- Function: bring reference air through a glass seal to the back of a pressure die.
- Datum: the glass's front face, on the axis; rearward is positive.
- The die's support covers the datum face and has a 2 mm square opening in its centre.
- Glass: borosilicate 3.3, from 0 to 3 mm, sealed to this part for life. A Kovar shell, 11 mm outside and 7.4 mm inside, is sealed round it and squeezes it.
- A bent air tube, 1.5 mm outside, enters 3 mm deep from the rear and is soldered. Its other leg enters a socket whose mouth lies at 10.5 mm; both legs are equally long.
- Four live pins, 0.5 mm, stand round it on a 2.4 x 3.6 mm rectangle. Keep 0.4 mm away from them.
- 68 kPa, -40 to +70 °C.
- Yearly need: 1,000.

Sealing to borosilicate glass points to Kovar, here as drawn tube cut to length and tumbled, with nothing to machine. It is no true match for 3.3 glass: it shrinks by about 5 µm/m per kelvin, the glass by 3.3, so on cooling the tube pulls inward from the glass. The shell shrinks more than the glass too and squeezes it back onto the tube. The seal needs that squeeze as well as the fused bond, so each header is checked for leaks before the die goes on.

The air tube sets the bore. At 1.6 mm it leaves 0.05 mm all round the 1.5 mm tube, a narrow gap for solder to fill. The bore also lies inside the die's 2 mm opening, so the support doesn't cover it.

With a 0.2 mm wall the outside is 2.0 mm, which leaves 0.91 mm to each pin, more than twice what is asked.

The tube is 10.5 mm long. It starts flush with the glass, where the die is bonded, and its mouth is level with the other socket, so a bend with equal legs drops into both. It stands 7.5 mm behind the glass, which keeps the solder joint away from the seal.

It is fused in bare and gold plated afterwards, so that it takes solder.

CAD program (OpenSCAD, mm):

```openscad
// Header tube.

$fn = 96;

SPIGOT_L = 6;
RECESS_L = 1;
HEADER_LIP_L = 3.5;
GLASS_T = 3;
HEADER_TUBE_D = 2;
HEADER_TUBE_WALL = 0.2;
STUB_L = 6;
STUB_SEAT_L = 2;
RECESS_Z = RECESS_L - SPIGOT_L;
DIE_Z = RECESS_Z + HEADER_LIP_L + GLASS_T;
MOUTH_Z = RECESS_Z + STUB_SEAT_L - STUB_L;
HEADER_TUBE_L = DIE_Z - MOUTH_Z;

eps = 0.01;

difference() {
    cylinder(d = HEADER_TUBE_D, h = HEADER_TUBE_L);
    translate([0, 0, -eps])
        cylinder(d = HEADER_TUBE_D - 2 * HEADER_TUBE_WALL, h = HEADER_TUBE_L + 2 * eps);
}
```
